One of the two feet of a clamped table grater needs a sole that grips the top and doesn't scratch it. Datum: the table's edge (x, inward) and the grater's middle plane (y); heights are from the tabletop.

- The foot's cast underside is 1.8 mm up at the edge and rises 1° toward the toe at x = 29.4 mm.
- Its inner side runs from y = 16 at x = 7.9 to y = 23 at x = 31.4 mm. Its outer side is at about y = 33 mm and curves in to a heel up to 9 mm outside the edge.
- The clamp's root fills the corner below x = 4 and y = 22.5 mm.
- Two 4 mm holes go up through the foot at (7.9, 21.5) and (14.4, 23) mm.
- The clamp presses this foot with about 775 N.
- Pressed on by hand, no glue; crumbs, damp.
- 50,000 a year.

The sole has to stay on when the grater is lifted off, and must not creep while someone cranks. Compression-moulded EPDM grips the table and can be squeezed into the foot's holes.

It fills the space under the foot, 1.8 mm thick at the table's edge and about 2.3 mm at the toe, so the foot bears evenly. Two plugs, 4.4 mm across, go nearly 4 mm up into the 4 mm holes and hold by their squeeze. Their tips are chamfered to start them. Two plugs also keep the sole from turning.

Two lips stand 3 mm above the sole. One wraps the heel, 1.2 mm thick, and fades into the sole; the other stands against the foot's inner side for 11 mm. They take side loads off the plugs. The outline stops 0.2 mm short of the clamp's root. No lip hooks over the foot, so the mould has no undercut.

The model, in build123d:

```python
"""Far foot cover. A sole with a lip at the heel and one inside the foot.

Here x = 0 is 16.4 mm inward of the table's edge, and z = 0 is 120 mm above the tabletop.
"""

from math import radians, tan
from build123d import *

TABLE = -120
DRAFT = 1
SLOPE = tan(radians(DRAFT))
BACK, TOE, LEG_FRONT = -22, 13, 15
LEG = [  # height, spine, half width at LEG_FRONT, splay of the sides
    (0, BACK, 32, 0.04), (-6, -21.8, 31.5, 0.04), (-13, -21.3, 29.3, 0.04), (-20, -21, 25.4, 0.04),
    (-27, -21, 21, 0.04), (-35, -22, 17.8, 0.04), (-46, -24.2, 16.8, 0.04), (-58, -25.8, 17, 0.04),
    (-73, -26.5, 18.5, 0.05), (-87, -26.4, 22, 0.08), (-98, -26.3, 27, 0.12), (-107, -26.3, 31, 0.15),
    (-113, -26.3, 32.7, 0.16), (TABLE, -26.3, 33.3, 0.16)]
SOLE = -118.2
GAP_X, GAP_BACK, GAP_FRONT = -8.5, 16, 23  # where the feet part, and half the room between them
STUDS = [(-8.5, 21.5), (-2, 23)]
JAW_BACK = -25
JAW_PARTING = -18
JAW_FRONT = -16.4
JAW_W = 32
JAW_ROOT_W, JAW_ROOT_R = 37, 4  # the post widens toward its root, where the clamp strains it most
COVER_EDGE, COVER_LIP = 1.2, 3
STUD_D, STUD_L = 4.4, 4
ON_FLOOR = (Align.CENTER, Align.CENTER, Align.MIN)


def rounded(*points):
    """A polygon; a third number rounds that corner."""
    with BuildSketch() as shape:
        Polygon(*[p[:2] for p in points], align=None)
        for u, v, r in (p for p in points if len(p) == 3):
            fillet(shape.vertices().sort_by_distance((u, v, 0))[0], r)
    return shape.sketch


def leg_section(z, spine, half, splay, inset=0):
    """The stand's U-shaped section at one height."""
    spine, half = spine + inset, half - inset
    depth = LEG_FRONT - spine
    with BuildSketch(Plane.XY.offset(z)) as section:
        with BuildLine():
            for y in (half, -half):
                Bezier((spine, 0), (spine, 0.8 * y), (spine + 0.08 * depth, y * (1 - 0.92 * depth * splay / half)), (LEG_FRONT, y))
            Line((LEG_FRONT, half), (LEG_FRONT, -half))
        make_face()
    return section.sketch.face()


def above(level):
    """All that lies above an underside, which is drafted both ways from the die's parting."""
    with BuildPart() as block:
        with BuildSketch(Plane.XZ):
            Polygon(*[(x, level + abs(x - JAW_PARTING) * SLOPE) for x in (-40, JAW_PARTING, 30)], (30, 60), (-40, 60), align=None)
        extrude(amount=50, both=True)
    return block.part


def foot_gap(inset=0):
    """The room between the feet, in plan."""
    side = [(GAP_X + inset, GAP_BACK - inset, 2), (LEG_FRONT, GAP_FRONT - inset)]
    return rounded(*side, *[(x, -y, *r) for x, y, *r in side[::-1]])


with BuildPart() as cover:
    add(extrude(leg_section(*LEG[-1], -COVER_EDGE), SOLE + COVER_LIP - TABLE, dir=(0, 0, 1), mode=Mode.PRIVATE))
    with BuildSketch(Plane.XY.offset(TABLE)):
        heel, post, instep = JAW_ROOT_W / 2 + JAW_ROOT_R + 0.2, JAW_FRONT + JAW_ROOT_R + 0.2, GAP_BACK - 1
        add(rounded((-40, JAW_W / 2), (post, JAW_W / 2), (post, 40), (-40, 40)))
        add(leg_section(0, *LEG[-1][1:]), mode=Mode.SUBTRACT)
        add(rounded((-40, heel), (post, heel, 3), (post, instep, 0.8), (TOE, instep), (TOE, 40), (-40, 40)))
        add(foot_gap(1.5), mode=Mode.SUBTRACT)
    extrude(amount=10, mode=Mode.INTERSECT)
    with BuildPart(mode=Mode.SUBTRACT):
        with BuildSketch(Plane.XY.offset(TABLE)):
            add(leg_section(0, *LEG[-1][1:]))
            add(rounded((JAW_FRONT - 5, 0), (20, 0), (20, 40), (JAW_FRONT - 5, 40)))
            with BuildSketch(mode=Mode.SUBTRACT):
                add(foot_gap())
                Rectangle(11, 80, mode=Mode.INTERSECT)
        extrude(amount=10)
        with BuildSketch(Plane.XZ):  # the heel's lip fades into the sole
            Polygon((JAW_FRONT - 5, SOLE + 0.1), (JAW_FRONT - 5, SOLE + 2 * COVER_LIP), (JAW_BACK - 4, SOLE + 2 * COVER_LIP), align=None)
        extrude(amount=-40)
        add(above(SOLE), mode=Mode.INTERSECT)
    with Locations(*[(x, y, TABLE) for x, y in STUDS]):  # short plugs, squeezed into the foot's holes
        Cylinder(STUD_D / 2, SOLE + STUD_L - TABLE, align=ON_FLOOR)
    chamfer(cover.edges().group_by(Axis.Z)[-1], 1.2, 0.6)

result = cover.part
```
